Once the pivot nut of a pair of pruners is set, this piece has to hold it there. The nut lies on a flat steel plate and has 20 rounded teeth, 1.6 mm high, 21.6 mm across the tips and 19.3 mm across the roots; one tooth changes the play by 0.025 mm, and half steps are wanted too. An M4 screw with an 8 mm pan head enters the plate 22 mm from the nut's axis and is all there is to clamp with. It will be taken off and refitted at service counters and lives in rain and soil, at 100,000 pieces a year.

I stamp it from 1.5 mm mild steel sheet, DC01, tumble it and paint it. That is just thinner than the nut's teeth are high, so it meshes over its full thickness. Three teeth enter the nut's gaps with 0.03 mm of room. They are set a quarter pitch, 4.5 degrees, to one side of the line from nut to screw. Turned over, the segment therefore locks the nut 9 degrees further on, which is half a tooth or 0.0125 mm, and one part gives both settings. The hole is 5 mm for the 4 mm screw, so the teeth can be pushed fully into mesh before the screw is tightened; the 8 mm head still covers it. The body is 11 mm wide with a round end about the screw, and nothing on it needs bending or machining.

The model, in FreeCAD:

```python
"""Locking segment."""

import math

import FreeCAD as App
import Part
from FreeCAD import Vector

SHEET_T = 1.5
NUT_TEETH = 20
TOOTH_TIP = 11.2
TOOTH_ROOT = 9.4
TOOTH_R = 0.6
TOOTH_ANGLE = 360 / NUT_TEETH
LOCK_R = 22
SEGMENT_W = 11
SEGMENT_SKEW = -TOOTH_ANGLE / 4  # of its teeth: turned over, the segment locks the nut half a tooth further on
SEGMENT_BORE, TOOTH_PLAY = 5, 0.03  # the bore is wide, so that the segment can be pushed into mesh


def polar(radius, angle):
    return Vector(radius * math.cos(math.radians(angle)), radius * math.sin(math.radians(angle)), 0)


def teeth(steps, play=0, skew=0):
    """Outline of the nut's teeth, half a pitch a step; even steps are gaps."""
    return [polar((TOOTH_TIP if k % 2 else TOOTH_ROOT) + play, skew + k * TOOTH_ANGLE / 2) for k in steps]


def upright_edges(shape):
    return [e for e in shape.Edges if e.BoundBox.ZLength > SHEET_T / 2]


half, rack = SEGMENT_W / 2, teeth(range(3, -4, -1), TOOTH_PLAY, SEGMENT_SKEW)

outline = [*rack, Vector(LOCK_R + half, -half, 0), Vector(LOCK_R + half, half, 0)]
segment = Part.Face(Part.makePolygon(outline + outline[:1])).extrude(Vector(0, 0, SHEET_T))
segment = segment.makeFillet(TOOTH_R, [e for e in upright_edges(segment) if e.CenterOfMass.x < LOCK_R])
segment = segment.makeFillet(half - 0.2, [e for e in upright_edges(segment) if e.CenterOfMass.x > LOCK_R])
segment = segment.cut(Part.makeCylinder(SEGMENT_BORE / 2, SHEET_T + 2, Vector(LOCK_R, 0, -1)))

result = segment
Part.show(result)
```
